A ball screw has something to retain at each end, and one washer should do both jobs. That makes 1,000 a year.

Each washer sits at the end of the shaft, on its axis, held by one M4 countersunk screw (head 9 mm) in a thread 10 mm deep.
- Drive end: it clamps a pulley with a 12 mm bore, whose keyway reaches out to 7.8 mm radius. The shaft ends 0.5 mm inside the pulley. A lid lies 7 mm from the pulley's face, and 2 mm must stay free.
- Far end: it keeps a loose plastic ring, 10.2 mm bore, on a 10 mm journal. The washer moves inside a tube of 22 mm bore and must not touch it.
- The screw's head may not stand out.
- Both ends turn at 600 rpm, in light grease or dry.

One size for both ends means one set-up and no mix-ups at the bench. It is a plain disc, turned from free-cutting steel and parted off, with the parted side faced afterwards.

The diameter has a narrow window. It must cover the pulley's keyway, 15.6 mm across, and stay inside the 22 mm tube. I take 20 mm, which leaves 1 mm all round in the tube.

The thickness is 4 mm. The countersink takes 2.25 mm, which sinks the head flush and leaves 1.75 mm of straight hole under it, so the screw can't pull through. At the drive end, 3 mm stays free to the lid. Since the shaft ends 0.5 mm inside the pulley, the washer presses on the pulley and not on the shaft.

The model, in CadQuery:

```python
"""End washer."""

import cadquery as cq

EDGE = 0.5
CLEAR = {4: 4.5, 5: 5.5, 6: 6.6}
COUNTERSINK = 9  # for ISO 10642 M4
WASHER_D, WASHER_T = 20, 4

result = (
    cq.Workplane("XY")
    .circle(WASHER_D / 2)
    .extrude(WASHER_T)
    .faces(">Z")
    .edges()
    .chamfer(EDGE)
    .faces(">Z")
    .workplane(origin=(0, 0, WASHER_T))
    .cskHole(CLEAR[4], COUNTERSINK, 90)
)
```
